- Shows a robot's state as an even band of cyan light on its front cover, on the robot's own right.
- The cover's wall is 3 mm thick and curved in plan with a radius of 620 mm. Its foremost point lies on the robot's middle line.
- The opening is a slot 5 mm wide with round ends. Seen from the front, with x from the middle line and z from the floor, its centre line runs through -83, 177; -152, 177; -166, 208; -180, 220. The two inner corners are rounded at 20 and 26 mm.
- A flexible LED strip, 5 mm wide, is stuck on from behind and follows the same line.
- The part goes in from behind and must not be pushed out through the front. Wiped daily.
- 300 a year.

The guide has to fill an S-shaped slot in a curved wall, so neither its front nor its back is flat. At 300 a year I print it in translucent resin, with the lit face up so that no supports mark it. A mould for this one shape would have little to do.

The web is 4.6 mm wide, which leaves 0.2 mm at each side of the slot. It follows the cover's curve and stands 0.3 mm proud, so a cloth reaches its whole face.

Behind the wall it widens to a 9 mm flange, about 2.5 mm thick. The flange overlaps the slot by 2 mm on each side: it stops the guide from coming through, gives the glue its surface, and shuts the slot. Its back is parallel to the cover's front, so the LED strip lies at the same depth all along and the band is lit evenly.

The part in CadQuery (millimetres):

```python
"""Right light guide."""

import math
import cadquery as cq

WALL = 3
FASCIA_FRONT = -278
FASCIA_R = 620
LIGHT_PATH, LIGHT_RADII = ((83, 177), (152, 177), (166, 208), (180, 220)), (20, 26)
LIGHT_W = 5
LIGHT_FLANGE_W = 9
LIGHT_FLANGE_T = 2.5
DECK_BOTTOM = 280


def light_outline(side, width):
    """A band of this width along the light's S."""
    points = [cq.Vector(side * x, z) for x, z in LIGHT_PATH]
    path = cq.Workplane("XZ", origin=(0, FASCIA_FRONT - 2, 0)).moveTo(points[0].x, points[0].y)
    for before, corner, after, radius in zip(points, points[1:], points[2:], LIGHT_RADII):
        d_in = (corner - before).normalized()
        d_out = (after - corner).normalized()
        trim = radius * math.tan(d_in.getAngle(d_out) / 2)
        start = corner - d_in * trim
        end = corner + d_out * trim
        path = path.lineTo(start.x, start.y).tangentArcPoint((end.x, end.y), relative=False)
    return path.lineTo(points[-1].x, points[-1].y).wire().offset2D(width / 2)


def light_layer(side, width, start, end):
    """That band between two depths under the fascia's front."""
    shell = (
        cq.Workplane("XY", origin=(0, FASCIA_FRONT + FASCIA_R, 0))
        .circle(FASCIA_R - start)
        .circle(FASCIA_R - end)
        .extrude(DECK_BOTTOM)
    )
    return light_outline(side, width).extrude(-45).intersect(shell)


def light_guide(side):
    return light_layer(side, LIGHT_W - 0.4, -0.3, WALL + 1).union(
        light_layer(side, LIGHT_FLANGE_W, WALL + 0.05, WALL + LIGHT_FLANGE_T)
    )


result = light_guide(-1)
```
